Close the underside of a spraying drone's nose against mist and rinsing. Measure z up from the ground and y aft from the rotors' centre. The canopy seam lies at z 276 from y −292 to −62 and rises to z 315 at the nose, y −386; its half width is 91 mm at y −365, 128 at −300 and 145 at −180. Four M3 spacers end at z 217, at (±52, −298) and (±103, −168); canopy tabs take side screws at y −312, z 274. A 46 × 40 mm radar at (0, −298) looks down from z 195, and a 16 mm drain passes at (0, −263). Arms with 41 mm collars, axes at z 276, run from the seam to (±498, −498) at 33° and (±498, 498) at 56° from x. A 28 mm wide leg runs 24 mm behind each front arm, its underside falling to about z 228 at the cover's side. The tank starts at y −131. The main power board hangs at z 215, from y −248 to −137 and up to 80 mm to either side. We need 3,000 a year.

The cover carries no flight load, but it must follow the canopy's outline and let arms, legs, radar and drain through. A moulded PC-ABS shell, 2.2 mm thick and painted, does this in one piece.

Its floor lies at z 195, flush with the radar, which looks out through a 47 × 41 mm opening. The drain has a 17 mm hole. Four wells rise from the underside to the spacers, so the screw heads sit well above the ground side and clamp one 2.2 mm wall.

The slots for front arms and legs are open up to the seam, so the cover goes on from below with the legs in place. Their sides lean 3 degrees because the mould's halves shut on each other there. The floor runs on to y −135, 4 mm ahead of the tank, because the power board reaches y −137: a floor that ended at y −146 would leave 9 mm of the board uncovered. The rear edge slopes up and aft from it. Inside corners at the chin and wells are rounded by 1.1 mm.

The moulding alone leaves about 25 cm² of each front slot open round the arm and leg, so a sheet of 3 mm closed-cell EPDM foam is glued inside each. It overlaps the slot by 8 mm at the sides and below, ends level with the seam and is cut out to fit collar and leg. A slit from the top, behind the collar, down to the leg's hole lets the leg pass as the cover goes on. Mist and rinsing water can still get in from behind, beside the tank, so the power board's designer is asked to have the board coated and its plugs packed with silicone grease.

CAD program (CadQuery, mm):

```python
"""Belly cover."""

import math
import cadquery as cq

ROTOR = 498
ARM_Z = 276
FRONT_ANGLE, REAR_ANGLE = 33, 56
COLLAR_D = 41
CLEAR = {2.5: 2.9, 3: 3.4, 4: 4.5, 5: 5.5}
SHUT_OFF = 3
SKIN = 2.2
FLOOR_Z = 195
BELLY_ROWS = [
    (-390, FLOOR_Z, (26, FLOOR_Z), (40, 208), (71, 317)),
    (-365, FLOOR_Z, (44, FLOOR_Z), (61, 209), (91, 307)),
    (-335, FLOOR_Z, (65, FLOOR_Z), (88, 210), (111, 294)),
    (-300, FLOOR_Z, (83, FLOOR_Z), (114, 211), (128, 280)),
    (-260, FLOOR_Z, (90, FLOOR_Z), (126, 212), (139, 276)),
    (-220, FLOOR_Z, (91, FLOOR_Z), (130, 213), (144, 276)),
    (-180, FLOOR_Z, (91, FLOOR_Z), (132, 213), (145, 276)),
    (-148, FLOOR_Z, (91, FLOOR_Z), (132, 213), (144, 276)),
    (-90, FLOOR_Z, (91, FLOOR_Z), (130, 213), (140, 276)),
    (-50, FLOOR_Z, (91, FLOOR_Z), (128, 213), (138, 276)),
]
BELLY_BLENDS = (6, 6)
NOSE, CHIN = (-386, 315), (-343, FLOOR_Z)
BELT = [(-400, 321), (-292, ARM_Z), (-62, ARM_Z), (-30, 298), (140, 298), (150, 340)]  # (y, z) of the seam; aft of y -62 it follows the canopy's lower edge
BELLY_END = [(-136, 180), (-135, 200), (-70, 254), (-66, 300)]  # (y, z) of the rear edge, between the power board's end and the tank
LEG_SLOT = (-22, 41, 222)  # to either side of a front arm's axis, and its floor
SIDE_SCREW = (-312, 274)
BELLY_POSTS = [(52, -298), (103, -168)]
PLATE_T = 3
SOCKET_H = 42
UNDER_Z = ARM_Z - SOCKET_H / 2 - PLATE_T
HANG = 35
DRAIN = (0, -263)
DRAIN_D = 16
RADAR_Y = -298
RADAR_SIZE = (46, 40)


def tan(angle):
    return math.tan(math.radians(angle))


def both(points):
    """The points and their mirror images across x = 0, in order round an outline."""
    return [*points, *[(-p[0], *p[1:]) for p in reversed(points) if p[0]]]


def prism(corners, reach):
    """An outline through (y, z) drawn out to both sides along X."""
    return cq.Workplane("YZ").polyline(corners).close().extrude(reach, both=True)


def even(rows, count):
    """Rows of numbers at even steps of the first, on curves that pass through the given rows and never overshoot."""
    rates = [[(v - u) / (b[0] - a[0]) for u, v in zip(a, b)] for a, b in zip(rows, rows[1:])]
    slopes = [rates[0], *([2 * p * q / (p + q) if p * q > 0 else 0 for p, q in zip(a, b)] for a, b in zip(rates, rates[1:])), rates[-1]]
    out = []
    for i in range(count):
        s = rows[0][0] + (rows[-1][0] - rows[0][0]) * i / (count - 1)
        k = min(sum(row[0] <= s for row in rows), len(rows) - 1) - 1
        h = rows[k + 1][0] - rows[k][0]
        t = (s - rows[k][0]) / h
        out.append([(1 + 2 * t) * (1 - t) ** 2 * a + t * (1 - t) ** 2 * h * p + t * t * (3 - 2 * t) * b + t * t * (t - 1) * h * q
                    for a, b, p, q in zip(rows[k], rows[k + 1], slopes[k], slopes[k + 1])])
    return out


def creased(rows, blends, inset, count):
    """A symmetric body along Y whose facets meet in blended creases. It lies inset inside the rows and runs on past the belt."""
    grid = [[cq.Vector(0, r[0], r[1]), *(cq.Vector(x, r[0], z) for x, z in zip(r[2::2], r[3::2]))]
            for r in even([(y, z, *(v for p in points for v in p)) for y, z, *points in rows], count)]
    up = cq.Vector(0, 0, 1)
    sections = []
    for k, row in enumerate(grid):
        runs = [b - a for a, b in zip(grid[max(k - 1, 0)], grid[min(k + 1, count - 1)])]
        normals = [cq.Vector(a.z - b.z, 0, b.x - a.x).normalized() for a, b in zip(row, row[1:])]
        points = []
        for p, run, m, n in zip(row, runs, [up, *normals], [up, *normals[1:], normals[-1]]):
            way = (m + n).normalized()
            points.append(p + way * (inset * math.hypot(1, run.dot(way) / run.y) / way.dot(n)))
        reach = [0, *(min(b, 0.42 * (q - p).Length, 0.42 * (r - q).Length) for b, p, q, r in zip(blends, points, points[1:], points[2:])), 0]
        points[-1] = points[-1] + (points[-1] - points[-2]).normalized() * (8 + 2 * inset)
        points = [cq.Vector(-p.x, p.y, p.z) for p in points[:0:-1]] + points
        reach = reach[:0:-1] + reach
        edges, last, middle = [], points[0], len(points) // 2
        for i in (i for i in range(1, len(points) - 1) if i != middle):
            a, b = (points[i] + (points[j] - points[i]).normalized() * reach[i] for j in (i - 1, i + 1))
            edges.append(cq.Edge.makeBezier([last, points[middle], a]) if i == middle + 1 else cq.Edge.makeLine(last, a))
            edges.append(cq.Edge.makeBezier([a, points[i], b]))
            last = b
        edges += [cq.Edge.makeLine(last, points[-1]), cq.Edge.makeLine(points[-1], points[0])]
        sections.append(cq.Wire.assembleEdges(edges))
    return cq.Workplane(obj=cq.Solid.makeLoft(sections))


def belly_body(inset=0):
    lean = (CHIN[0] - NOSE[0]) / (CHIN[1] - NOSE[1])
    face = [(NOSE[0] + lean * (z - NOSE[1]) + inset * math.hypot(1, lean), z) for z in (340, 180)]
    return creased(BELLY_ROWS, BELLY_BLENDS, inset, 23).intersect(prism([*face, (0, 180), (0, 340)], 170))


def below_belt(reach=200):
    """All that lies under the seam between canopy and belly."""
    return prism([(-500, BELT[0][1]), *BELT, (260, BELT[-1][1]), (260, 100), (-500, 100)], reach)


def behind_belly(reach=170):
    return prism([*BELLY_END, (30, BELLY_END[-1][1]), (30, BELLY_END[0][1])], reach)


def side_screw(body):
    """The hole for the screw in the belly's right side, square to the skin."""
    y, z = SIDE_SCREW
    line = cq.Edge.makeLine(cq.Vector(0, y, z), cq.Vector(200, y, z))
    spot = max(line.intersect(body.val()).Vertices(), key=lambda v: v.X)
    skin = min(body.faces().vals(), key=lambda f: f.distance(spot))
    point = spot.Center()
    normal = skin.normalAt(point)
    return cq.Workplane(obj=cq.Solid.makeCylinder(CLEAR[3] / 2, 5, point + normal, normal * -1))


SIDES = (-1, 1)
PODS = [cq.Location(cq.Vector(x * ROTOR, y * ROTOR, ARM_Z), cq.Vector(0, 0, 1), angle)
        for x, y, angle in ((-1, -1, 180 + FRONT_ANGLE), (1, -1, -FRONT_ANGLE), (1, 1, REAR_ANGLE), (-1, 1, 180 - REAR_ANGLE))]


def belly_wells(grow):
    """The wells for the screws under the belly"""
    r = 3.5 + grow
    top = UNDER_Z - HANG - SKIN + grow
    height = top - (FLOOR_Z - 5)
    well = cq.Solid.makeCone(r, r + height * tan(1.5), height, cq.Vector(0, 0, top), cq.Vector(0, 0, -1))
    well = well.rotate(cq.Vector(0, 0, 0), cq.Vector(0, 0, 1), 90)
    return cq.Workplane("XY").pushPoints(both(BELLY_POSTS)).eachpoint(lambda loc: well.moved(loc))


def leg_slot(side, pod):
    """The opening through which a front arm and its leg leave the belly; a slit foam sheet glued inside closes it round them."""
    width = LEG_SLOT[1] - LEG_SLOT[0]
    middle = side * (LEG_SLOT[0] + LEG_SLOT[1]) / 2
    floor = LEG_SLOT[2] - ARM_Z
    height = 30 - floor
    grow = 2 * height * tan(SHUT_OFF)
    return (
        cq.Workplane(cq.Plane(pod * cq.Location(cq.Vector(-430, middle, floor))))
        .rect(100, width)
        .workplane(offset=height)
        .rect(100 + grow, width + grow)
        .loft(ruled=True)
    )


body = belly_body()

# The chin's corners and the roots of the wells are rounded inside.
room = belly_body(SKIN).cut(belly_wells(SKIN))
chin = room.faces("<Y").edges().filter(lambda e: e.Center().z < ARM_Z)
roots = room.faces("%CONE").edges().filter(lambda e: e.Center().z < FLOOR_Z + 11)
room = room.newObject(chin.vals() + roots.vals()).fillet(SKIN / 2)

belly = (
    body.cut(room)
    .intersect(below_belt())
    .cut(behind_belly())
    .cut(belly_wells(0))
)

for side, pod in zip(SIDES, PODS):
    belly = belly.cut(leg_slot(side, pod))

collar = cq.Solid.makeCylinder((COLLAR_D + 1) / 2, 120, cq.Vector(-600, 0, 0), cq.Vector(-1, 0, 0))
for pod in PODS[2:]:
    belly = belly.cut(cq.Workplane(obj=collar.moved(pod)))

depth = UNDER_Z - HANG - FLOOR_Z
holes = (
    cq.Workplane("XY", origin=(0, 0, FLOOR_Z))
    .pushPoints(both(BELLY_POSTS))
    .circle(CLEAR[3] / 2)
    .pushPoints([DRAIN])
    .circle(DRAIN_D / 2 + 0.5)
    .extrude(depth)
)
radar = (
    cq.Workplane("XY", origin=(0, RADAR_Y, FLOOR_Z))
    .rect(RADAR_SIZE[0] + 1, RADAR_SIZE[1] + 1)
    .extrude(depth)
    .edges("|Z")
    .fillet(4.5)
)
screw = side_screw(body)

result = belly.cut(holes).cut(radar).cut(screw).cut(screw.mirror("YZ"))
```
